A pair of these joins a mixer's wheel bracket to the corner of its frame, one on each side, so 6,000 are needed a year. Take the origin where the post's centre line meets the beam's underside. The post is 50.8 mm wide and rises from there; the beam is 38.1 mm high and runs to the left, its side flush with the post's. M8 bolts pass at (0, 78.1) and (-70, 19.05) mm. A strut with a 52 mm wide end is welded to the outer face. Its top edge is 53 mm up on the post's centre line, and it leans 4 degrees to the right on its way down. Both wheels together carry about 1,900 N.

The two bolts sit on different members, 92 mm apart, so the plate can't pivot and it also ties post to beam. If one bolt took a plate's whole share, the hole would see 950 N / (8 x 3.04 mm) = 39 MPa, so 3.04 mm mild steel sheet is enough.

The outline follows the corner: an arm 38.1 mm high along the beam to -92 mm, and an upright part to 94 mm on the post, joined by a 45 degree edge in place of a sharp inner corner. The right edge stands at 31 mm, past the post, because the leaning strut reaches about 28 mm at the foot of its weld and needs an edge to weld to.

The plate is flat and has no hand, so one laser-cut part with 9 mm holes and 5 mm corner radii serves both sides. It is coated after welding.

The model, in FreeCAD:

```python
"""Saddle plate. One on each side of the frame's corner; the beam's underside lies on y = 0."""

import FreeCAD as App
import Part
from FreeCAD import Vector

SHEET = 3.04
M8_HOLE = 9
RIGHT = 452
POST = 50.8
BEAM_H, BEAM_TOP = 38.1, 533  # the drum's mouth swings over the beam with 25 of room for fingers
BEAM_LOW = BEAM_TOP - BEAM_H
SADDLE_BACK, SADDLE_OUT, SADDLE_H = 92, 31, 94
SADDLE_BOLTS = ((RIGHT, 573), (RIGHT - 70, BEAM_LOW + BEAM_H / 2))

outline = [
    Vector(-SADDLE_BACK, 0, 0),
    Vector(SADDLE_OUT, 0, 0),
    Vector(SADDLE_OUT, SADDLE_H, 0),
    Vector(-POST / 2, SADDLE_H, 0),
    Vector(BEAM_H - SADDLE_H - POST / 2, BEAM_H, 0),
    Vector(-SADDLE_BACK, BEAM_H, 0),
]

plate = Part.Face(Part.makePolygon(outline + outline[:1])).extrude(Vector(0, 0, SHEET))
corners = [e for e in plate.Edges if e.BoundBox.ZLength > SHEET / 2]
plate = plate.makeFillet(5, corners)

for x, z in SADDLE_BOLTS:
    hole = Part.makeCylinder(M8_HOLE / 2, SHEET + 2, Vector(x - RIGHT, z - BEAM_LOW, -1))
    plate = plate.cut(hole)

result = plate
Part.show(result)
```
